This is the palm-side handle of a pair of locking pliers, and it ties all the other parts together. Positions are (x, y) in mm from the rear end of the adjusting screw's axis: y forward, x toward the palm.

- Fixed jaw: 6.3 mm thick tang on two 5.1 mm rivets at (8, 151) and (4.5, 126.5). The front one carries 9.7 kN.
- Moving jaw: 6.2 mm heel, pivoting at (-3, 139.5) on a 5.6 mm shank with a 5 mm tail; 9.5 kN.
- Threaded collar: 12.96 mm spigot from y = 29 to 35, with an 11.96 mm groove over its first 1.5 mm. It is pushed rearward with 6 kN.
- Link: 4.76 mm thick, 6.56 mm at its round 12 mm tail, which slides on the axis from y = 38 to 61. The link leaves toward -x and its tail must stay captive.
- Spring: hooks on at (2.8, 76.6) and pulls 19 N toward (-18, 137).

Keep within 18 mm of thickness. Damp workshops; 100,000 a year.

One strip of 1.52 mm case-hardening steel 16MnCr5 can do all of this. It is blanked, pressed to a U with a round back for the palm, and pierced after forming so that the holes line up. Case hardening follows the brazing of the collar, and then nickel plating, as the bare steel would rust in a damp workshop.

At the front the cheeks are pressed 6.5 mm apart, as 6.3 mm would leave no room to slide the tang in. The tang's rivets then draw them onto it, to 6.3 mm, which leaves the heel 0.1 mm of side play. The pivot hole is 5.7 mm in one cheek and 5 mm in the other, for the rivet's shank and tail.

At the rear the edges curl into a 16 mm tube that fits the spigot. Its end necks down to 15 mm and grips the groove, so the 6 kN doesn't rest on braze alone. A 5.26 mm slot lets the 4.76 mm link through but holds back its 6.56 mm tail.

The spring's anchor is a 2.4 mm wide tab lanced from the back. It leans rearward, so the pull draws the hook toward its root.

The part in CadQuery (millimetres):

```python
"""Fixed handle."""

import cadquery as cq

A = (-3, 139.5)
TANG_RIVETS = [(8, 151), (4.5, 126.5)]
THROUGH = 20  # more than any piece is thick
PLAY, DOME = 0.1, (7.5, 2)
PIVOT = (5, 4.2, DOME, (6.5, 1.5))  # shouldered: only the tail is upset, in the rear cheek, so the shank stays free
JAW_PIVOT = (5.6, 5, DOME, DOME)  # stouter, as A bears 9.5 kN
RIVET_HOLE = PIVOT[0] + PLAY
TANG_RIVET = (RIVET_HOLE, RIVET_HOLE, DOME, DOME)  # upset until it fills the holes of tang and cheeks
FIXED_HOLES = [(A, JAW_PIVOT), *[(at, TANG_RIVET) for at in TANG_RIVETS]]
TANG_T = 6.3
LINK_T = 4.76
SHEET = 1.52
SLIP = 0.2  # the cheeks are pressed SLIP wider than the tang, and its rivets draw them onto it
WIDTH = TANG_T + SLIP + 2 * SHEET
WAIST_W = 12.5
FIXED_BACK = [[(70, 8, WAIST_W), (81, 8.5, WAIST_W), (96, 10, 11.8), (109, 12, 10.7), (121, 14.5, WIDTH)],  # a long flare spares the rims
              [(121, 14.5, WIDTH), (134, 17, WIDTH), (148, 19, WIDTH), (161, 19.5, WIDTH)]]
FIXED_RIM = [(-7.5, 0, 0), (-7.5, 111, 60), (-14.5, 146, 12), (-5, 155.5, 15), (10, 158.5, 40), (22, 158.5, 0), (22, 0, 0)]
GRIP_D, GRIP_Y, CURL_DEPTH = 16, (30.5, 63), 22  # behind the waist the edges curl in to a slotted tube
SLOT_W = LINK_T + 0.5
REAR_D, REAR_Y, REAR_R = 15, 29, 8  # its end is necked into the collar's groove
TAB_ROOT, TAB_W, TAB_L, TAB_ANGLE = (8.3, 80.9), 2.4, 9, 35  # lanced anchor of the spring
GROOVE_D = REAR_D - 2 * SHEET


def rounded(corners):
    """A face from corners (x, y, radius)."""
    points = [(x, y) for x, y, _ in corners]
    sketch = cq.Sketch().polygon(points + points[:1])
    for x, y, radius in corners:
        if radius:
            sketch = sketch.vertices(cq.selectors.NearestToPointSelector((x, y, 0))).fillet(radius).reset()
    return sketch


def section(y, back, width, wall=0, depth=50):
    """A round-backed section that reaches toward the other handle; with wall, the room inside it."""
    plane = cq.Workplane("XZ", origin=(back - depth / 2, y, 0))
    return plane.slot2D(depth - 2 * wall, width - 2 * wall).val()


def trough(runs, wall=0):
    body = cq.Workplane()
    for rows in runs:
        body = body.union(cq.Workplane(obj=cq.Solid.makeLoft([section(*row, wall) for row in rows])))
    return body


def channel(runs, rim, wall=SHEET):
    """Sheet pressed to a U and trimmed to its rim."""
    trim = cq.Workplane().placeSketch(rounded(rim)).extrude(THROUGH, both=True)
    return trough(runs).cut(trough(runs, wall)).intersect(trim)


def curl(wall=0):
    """Where the edges begin to curl; with wall, the room inside."""
    ring = cq.Workplane("XZ", origin=(0, GRIP_Y[1], 0)).circle(r - wall).val()
    return cq.Workplane(obj=cq.Solid.makeLoft([ring, section(*FIXED_BACK[0][0], wall, CURL_DEPTH)]))


def tab():
    """The spring's anchor."""
    return (
        cq.Workplane(origin=(*TAB_ROOT, 0))
        .transformed(rotate=(0, 0, TAB_ANGLE))
        .moveTo(-TAB_L / 2, SHEET / 2)
        .rect(TAB_L, SHEET)
        .extrude(TAB_W / 2, both=True)
    )


def lanced(piece):
    """With the tab, and the window that it leaves."""
    window = (
        cq.Workplane(origin=(*TAB_ROOT, 0))
        .moveTo(0, -TAB_L / 2)
        .rect(3 * SHEET, TAB_L)
        .extrude(TAB_W / 2, both=True)
    )
    return piece.cut(window).union(tab())


def pierced(piece, rivets):
    """Holes for rivets (place, sizes): the tail's in the rear cheek, and the shank's in the front one."""
    for at, (shank, tail, *_) in rivets:
        place = (*at, 0)
        piece = piece.cut(cq.Workplane(origin=place).circle(tail / 2).extrude(THROUGH, both=True))
        if shank > tail:
            piece = piece.cut(cq.Workplane(origin=place).circle((shank + PLAY) / 2).extrude(THROUGH))
    return piece


r = GRIP_D / 2
# grip and neck
grip = (
    cq.Workplane()
    .placeSketch(rounded([(REAR_D / 2, REAR_Y, 0), (r, GRIP_Y[0], REAR_R), (r, GRIP_Y[1], 0),
                          (r - SHEET, GRIP_Y[1], 0), (r - SHEET, GRIP_Y[0], 0), (GROOVE_D / 2, REAR_Y, 0)]))
    .revolve(360, (0, 0, 0), (0, 1, 0))
)
# slot for the link
slot = (
    cq.Workplane()
    .moveTo(-THROUGH / 2, 0)
    .rect(THROUGH, 2 * FIXED_BACK[0][0][0])
    .extrude(SLOT_W / 2, both=True)
)
handle = (
    curl()
    .cut(curl(SHEET))
    .union(grip)
    .intersect(cq.Workplane().placeSketch(rounded(FIXED_RIM)).extrude(THROUGH, both=True))
    .union(channel(FIXED_BACK, FIXED_RIM))
    .cut(slot)
)

result = pierced(lanced(handle), FIXED_HOLES)
```
